- A lever for a micro servo, packed loose; the customer fits it and hooks linkage wires into it.
- Output spline: 20 teeth, 4.8 mm over the tips, 4.2 mm at the roots. It stands 3.0 mm proud of the case top, which is 9.4 mm across and must not be touched.
- The lever has to stay on when pushed down by hand, before its screw goes in.
- Screw: M2 × 4, head 3.5 mm across, into the spline's end; at least 2 mm of thread should engage.
- Wires just under 1 mm thick, at a choice of radii between 5 and 9 mm.
- Worst load: 0.196 N m at stall, so 21.8 N square to the arm at 9 mm.
- Dry use, 200,000 a year.

Moulded acetal is tough and slippery enough for wires to turn in, and the mould forms the spline at no extra step. The socket is 0.04 mm tight on the spline, so the horn grips when pushed on. A cone at its mouth finds the teeth.

The socket is 2.6 mm deep on a 3.0 mm spline, which holds the hub 0.4 mm above the case. Over it, a 1.1 mm web takes the screw head in a shallow well and lets the screw reach 2.9 mm into the spline, past a 0.25 mm countersink.

Four arms give the choice of radii: 5, 7 and 9 mm on the long pair, 5.5 and 7.5 on the short pair, all with 1.0 mm holes. Arms are 4.0 mm wide and 1.4 thick. Where an arm leaves the 7 mm hub, bending is 21.8 N × 6.1 mm / 3.73 mm³ = 36 MPa, which acetal carries.

CAD program (build123d, mm):

```python
"""Cross horn."""

import math
from build123d import *

DRAFT = 0.5
LEAD_IN = 0.3
GRIP_FIT = 0.04
BREAK = 0.1
SPLINE_TEETH, SPLINE_D, SPLINE_ROOT, SPLINE_LAND = 20, 4.8, 4.2, 0.12  # micro servo horn spline: 20 teeth, 4.8 across
HORN_THREAD = 2.0
HORN_LONG, HORN_SHORT, HORN_ARM_W, HORN_ARM_T = 21.8, 19.0, 4.0, 1.4
HORN_HUB_D, HORN_H, HORN_SOCKET, HORN_WELL_D, HORN_WELL = 7.0, 4.3, 2.6, 3.8, 0.6
HORN_HOLE, LONG_HOLES, SHORT_HOLES = 1.0, (5, 7, 9), (5.5, 7.5)
UP = (Align.CENTER, Align.CENTER, Align.MIN)
DOWN = (Align.CENTER, Align.CENTER, Align.MAX)


def polar(radius, angle):
    return radius * math.cos(angle), radius * math.sin(angle)


def spline_points(grow=0.0):
    """The corners of the horn spline's serration, one tooth on +X."""
    pitch, land = 2 * math.pi / SPLINE_TEETH, SPLINE_LAND / SPLINE_D
    tooth = [(SPLINE_D, -land), (SPLINE_D, land), (SPLINE_ROOT, pitch / 2 - land), (SPLINE_ROOT, pitch / 2 + land)]
    return [polar((d + grow) / 2, k * pitch + angle) for k in range(SPLINE_TEETH) for d, angle in tooth]


def lean(height):
    return height * math.tan(math.radians(DRAFT))


with BuildPart() as horn:
    with BuildSketch(Plane.XY.offset(HORN_H)) as arms:
        SlotOverall(HORN_LONG, HORN_ARM_W)
        SlotOverall(HORN_SHORT, HORN_ARM_W, rotation=90)
        Circle(HORN_HUB_D / 2)
    extrude(arms.sketch, -HORN_ARM_T)
    with Locations((0, 0, HORN_H - HORN_ARM_T)):
        Cone(HORN_HUB_D / 2 - 2 * lean(HORN_H), HORN_HUB_D / 2, HORN_H - HORN_ARM_T, align=DOWN)
    with BuildSketch():
        Polygon(*spline_points(-GRIP_FIT), align=None)  # tight, so that the horn pushes on and stays
    extrude(amount=HORN_SOCKET, mode=Mode.SUBTRACT)
    Cone(SPLINE_D / 2 + BREAK, SPLINE_ROOT / 2 - BREAK, 2 * LEAD_IN, align=UP, mode=Mode.SUBTRACT)
    with Locations((0, 0, HORN_H)):
        CounterBoreHole(HORN_THREAD / 2 + BREAK, HORN_WELL_D / 2, HORN_WELL)
    with Locations(*[(s * r, 0) for r in LONG_HOLES for s in (-1, 1)], *[(0, s * r) for r in SHORT_HOLES for s in (-1, 1)]):
        Hole(HORN_HOLE / 2)

result = horn.part
```
